The motor that turns a robot about its vertical axis needs a pinion. It drives a hardened spur wheel of module 2 with 102 teeth, at a centre distance of 130 mm.

All lengths count from the motor's flange. The shaft is 24 mm in diameter, runs from a collar at 8 mm to its end at 50 mm, and has an 8 mm key and an M10 end thread. A washer 32 mm wide and 4 mm thick, under an M10 cap screw, holds the pinion on. The wheel's teeth lie from 34 to 50 mm. The pocket round the pinion is 66 mm in diameter and 67 mm deep.

Peak torque is 24 N m, in both directions, at up to 5,000 rpm in grease. Play between the teeth shows at the tool, so keep it small. Quantity: 200 a year.

Centre distance and module fix the teeth: 2 × 130 / 2 − 102 = 28, with a tip diameter of 60 mm that clears the 66 mm pocket.

The toothed part runs from 31 to 50.5 mm, so it covers the wheel's full 16 mm with some to spare at both ends. Peak torque puts 24 / 0.028 = 860 N on a tooth, about 76 MPa at its root. Wear matters more than strength, so the steel is 16MnCr5, hobbed, case hardened and then ground in the bore.

Behind the teeth a 42 mm hub reaches back to the shaft's collar. It sets the axial position and leaves 5.7 mm of wall over the broached keyway. The front face stands 0.5 mm past the shaft's end, so the washer presses on the pinion and not on the shaft. With washer and screw head the stack ends at 64.5 mm, 2.5 mm short of the pocket's floor.

CAD program (CadQuery, mm):

```python
"""J1 pinion."""

import math
import cadquery as cq

LEAD_IN = 0.5  # chamfer on bores, pilots and shaft ends
KEY = {24: (8, 3.3)}  # DIN 6885: width, depth in the hub

# the servo's shaft and its collar
SHAFT = 24
COLLAR = 8

# the gear
MODULE = 2
TEETH = 28
START = 31
END = 50.5
TIP = MODULE * (TEETH + 2)
BACKLASH = 0.05 * MODULE

HUB = 42
PRESSURE_ANGLE = math.radians(20)


def polar(radius, angle):
    return radius * math.cos(math.radians(angle)), radius * math.sin(math.radians(angle))


def half_tooth(module, teeth, backlash, r):
    """Half the angle, in degrees, that an involute tooth spans at radius r."""
    pitch = module * teeth / 2
    roll = math.acos(min(1, pitch * math.cos(PRESSURE_ANGLE) / r))
    return math.degrees((math.pi * module / 2 - backlash) / (2 * pitch) + math.tan(PRESSURE_ANGLE) - PRESSURE_ANGLE - math.tan(roll) + roll)


def gap_flank(module, teeth, backlash, under):
    """One flank of the gap that lies on +x, from so many modules under the pitch circle to past the tip."""
    pitch = module * teeth / 2
    root, top = pitch - under * module, pitch + 1.2 * module
    low = max(root, pitch * math.cos(PRESSURE_ANGLE))
    radii = [root] * (low > root) + [low + (top - low) * (k / 4) ** 1.5 for k in range(5)]
    return [polar(r, 180 / teeth - half_tooth(module, teeth, backlash, r)) for r in radii]


# half section (radius, z) of the blank, with its lead-ins
bore, hub, tip = SHAFT / 2, HUB / 2, TIP / 2
blank = (
    cq.Workplane("XZ")
    .polyline([
        (bore + LEAD_IN, COLLAR),
        (hub - LEAD_IN, COLLAR),
        (hub, COLLAR + LEAD_IN),
        (hub, START),
        (tip - LEAD_IN, START),
        (tip, START + LEAD_IN),
        (tip, END - LEAD_IN),
        (tip - LEAD_IN, END),
        (bore + LEAD_IN, END),
        (bore, END - LEAD_IN),
        (bore, COLLAR + LEAD_IN),
    ])
    .close()
    .revolve(360, (0, 0, 0), (0, 1, 0))
)

wide, deep = KEY[SHAFT]
keyway = (
    cq.Workplane("XY", origin=(0, 0, COLLAR))
    .rect(bore + deep, wide, centered=(False, True))
    .extrude(END - COLLAR)
)

# The gap between two flanks, with a flat root
flank = gap_flank(MODULE, TEETH, BACKLASH, 1.25)
other = [(x, -y) for x, y in reversed(flank)]
gap = (
    cq.Workplane("XY", origin=(0, 0, START))
    .moveTo(*flank[0])
    .lineTo(*flank[1])
    .spline(flank[2:], includeCurrent=True)
    .lineTo(*other[0])
    .spline(other[1:5], includeCurrent=True)
    .lineTo(*other[5])
    .close()
    .extrude(END - START)
    .val()
)

# Cuts the gaps, so that a tooth stands on +x
gaps = (
    cq.Workplane("XY")
    .polarArray(0, 180 / TEETH, 360, TEETH)
    .eachpoint(lambda loc: gap.moved(loc))
)

result = blank.cut(keyway).cut(gaps)
```
